Hand tools and a welding torch hang from this piece at one end of a mobile welding table. It mounts against the outer faces of two legs, which span 523.8 mm overall, with one M6 screw in each leg at ±236.9 mm from the middle. The tools weigh up to 50 N together; their handles are up to 18 mm thick and their heads at least 30 mm wide. The torch's cable, also 18 mm, is fixed at both ends and can't be threaded through a closed hole, and small items laid down must not roll off. 3,000 a year will be made.

A shallow channel hangs the tools through its floor and catches loose items behind a lip. I laser cut it from 1.9 mm S235, bend it twice and powder coat it. It is 520 mm long and 80 mm deep, with a 25 mm back and a 15 mm lip.

Five slots, 20 mm wide at 70 mm pitch, pass the handles but stop heads turned across them. Four are closed and 50 mm long. The fifth runs out through floor, bend and lip, so the cable enters from the front. Three holes of 16, 14 and 7 mm take thinner tools.

The back bears on the legs and has a 7 mm screw hole near each end, 13.5 mm above the underside.

The open slot costs strength. It cuts the lip and leaves only 19 mm of depth behind it. I estimate that the lip beside it yields from about 90 N, to be tested, so heavy tools belong in the closed slots.

The model, in OpenSCAD:

```openscad
// Tool rack.

$fn = 96;

HEAVY_SHEET = 1.9;  // 14 gauge: top, legs and rack
BEND_R = 2;  // inside, on every bend
EDGE_R = 2;  // exposed corners
SCREW_HOLE = 7;  // ISO 273 coarse for M6: the holes line up across two bends and two coats
WIDTH = 520;
LEG_X = WIDTH / 2 + HEAVY_SHEET;
GAUGE = 25;
BOLT_X = LEG_X - GAUGE;
RACK_DEPTH = 80;
RACK_BACK = 25;
RACK_LIP = 15;
RACK_BOLT = 13.5;
RACK_LINE = 29;  // tool holes and slot ends, from the back
RACK_HOLES = [[-224, 16], [-174, 14], [224, 7]];  // place, diameter
RACK_SLOTS = 5;
RACK_PITCH = 70;
RACK_FIRST = -110;
RACK_SLOT_WIDTH = 20;
RACK_SLOT_RUN = 30;

eps = 0.01;

function arc(c, r, from, to, steps = 24) =
    [for (i = [0:steps]) let (a = from + (to - from) * i / steps) c + r * [cos(a), sin(a)]];

// The folded strip, seen from the end: lip, floor and back.
module bent_section(sheet) {
    r = BEND_R + sheet;
    front = [-RACK_DEPTH + r, r];
    rear = [-r, r];
    polygon(concat(
        [[-RACK_DEPTH, RACK_LIP]],
        arc(front, r, 180, 270),
        arc(rear, r, 270, 360),
        [[0, RACK_BACK], [-sheet, RACK_BACK]],
        arc(rear, BEND_R, 360, 270),
        arc(front, BEND_R, 270, 180),
        [[-RACK_DEPTH + sheet, RACK_LIP]]
    ));
}

// Openings of the rack's floor. The first slot runs out through the lip, for a torch or its cable.
module rack_pattern() {
    for (hole = RACK_HOLES)
        translate([hole[0], -RACK_LINE]) circle(d = hole[1]);
    for (n = [0:RACK_SLOTS - 1]) {
        run = n > 0 ? RACK_SLOT_RUN : RACK_DEPTH;
        translate([RACK_FIRST + n * RACK_PITCH, -RACK_LINE])
            hull()
                for (y = [0, -run])
                    translate([0, y]) circle(d = RACK_SLOT_WIDTH);
    }
}

// Rounds a top corner of an upright sheet whose rear face is at y; side is 1 for a right-hand corner, -1 for a left-hand one.
module corner_cut(x, y, z, side) {
    translate([x, y + eps, z])
        rotate([90, 0, 0])
            linear_extrude(HEAVY_SHEET + 2 * eps)
                scale([side, 1])
                    translate([-EDGE_R, -EDGE_R])
                        difference() {
                            square(EDGE_R + eps);
                            circle(EDGE_R);
                        }
}

difference() {
    rotate([90, 0, 90])
        linear_extrude(WIDTH, center = true)
            bent_section(HEAVY_SHEET);

    translate([0, 0, -eps])
        linear_extrude(RACK_LIP + 2 * eps)
            rack_pattern();

    // exposed corners of the back and the lip, and of the lip's opening
    for (side = [-1, 1]) {
        corner_cut(side * WIDTH / 2, 0, RACK_BACK, side);
        corner_cut(side * WIDTH / 2, -RACK_DEPTH + HEAVY_SHEET, RACK_LIP, side);
        corner_cut(RACK_FIRST - side * RACK_SLOT_WIDTH / 2, -RACK_DEPTH + HEAVY_SHEET, RACK_LIP, side);
    }

    for (x = [-BOLT_X, BOLT_X])
        translate([x, eps, RACK_BOLT])
            rotate([90, 0, 0])
                cylinder(d = SCREW_HOLE, h = HEAVY_SHEET + 2 * eps);
}
```
